Each of the 40 switchgear lineups we build a year needs the blank for a data plate, large enough for the maker's name and about ten lines of ratings that can be read at arm's length. It goes on the painted steel front beside the operating crank, at a height of 1164 mm, where a flat field 230 mm wide and 160 mm high is free; rain reaches it, people brush past it, and the wall behind it must not be pierced.

A wall that may not be pierced rules out screws and rivets, so the plate has no holes and is bonded on over its whole back. That also allows thin sheet: 0.91 mm lies flat on the steel and stands hardly proud of it.

Aluminium 5052 bears rain without a coat and can't streak the paint with rust, as a steel plate would from its cut edges. Aluminium grows more than steel, but over 174 mm and 40 K the difference is only 174 × 11 × 10⁻⁶ × 40 = 0.08 mm, which a bond can take up.

The blank measures 174 × 94 mm. Ten lines and a heading then have about 8 mm each. It is laser cut. The corners are rounded to 4 mm so that they don't catch a sleeve or start to peel, and the straight edges are broken by 0.25 mm for the hands that touch them.

The part in build123d (millimetres):

```python
"""Data plate."""

import math
from build123d import *

EDGE_BREAK = 0.25  # cut edges that a hand meets are sanded off by this much
DATA_PLATE = (174, 94)
SIGN_T = 0.91


def plan(z=0):
    """Sketch plane in x and y."""
    return Plane.XY.offset(z)


def corners(size, centre=(0, 0)):
    return [(centre[0] + i * size[0] / 2, centre[1] + j * size[1] / 2) for i in (-1, 1) for j in (-1, 1)]


def rounded_edges(points):
    """Lines and arcs round a closed outline of (u, v) or (u, v, radius)."""
    turns = []
    for before, here, after in zip(points[-1:] + points[:-1], points, points[1:] + points[:1]):
        p = Vector(*here[:2])
        if len(here) < 3:
            turns.append((p, None, p))
            continue
        a, b = ((Vector(*q[:2]) - p).normalized() for q in (before, after))
        half = math.acos(a.dot(b)) / 2
        leg = here[2] / math.tan(half)
        turns.append((p + a * leg, p + (a + b).normalized() * (here[2] / math.sin(half) - here[2]), p + b * leg))
    for (start, middle, end), following in zip(turns, turns[1:] + turns[:1]):
        if middle is not None:
            yield Edge.make_three_point_arc(start, middle, end)
        if (following[0] - end).length > 1e-6:
            yield Edge.make_line(end, following[0])


def prism(plane, points, length, mode=Mode.ADD):
    """Extrudes an outline with rounded corners."""
    extrude(plane * Face(Wire(list(rounded_edges(points)))), length, dir=plane.z_dir, mode=mode)


def slab(plane, size, thick, centre=(0, 0), radius=3, mode=Mode.ADD):
    """Extrudes a rectangle with rounded corners."""
    a, b, c, d = corners(size, centre)
    prism(plane, [(*p, radius) for p in (a, c, d, b)], thick, mode)


def break_edges(sheet, size, longer=45):
    """Deburrs the cut edges over a given length; a size of 0 gives the piece as it leaves the machines, before the sander."""
    def is_cut(edge):
        normals = [face.normal_at(edge @ 0.5) for face, rim in rims if edge in rim]
        return normals[0].dot(normals[-1]) < 0.5

    if size:
        rims = [(face, set(face.edges())) for face in sheet.faces()]
        chamfer([edge for edge in sheet.edges() if edge.length > longer and is_cut(edge)], size)


edge = EDGE_BREAK
size = DATA_PLATE
thick = SIGN_T
radius = 4
edge = edge

with BuildPart() as plate:
    slab(plan(), size, thick, radius=radius)
    break_edges(plate, edge)

result = plate.part
```
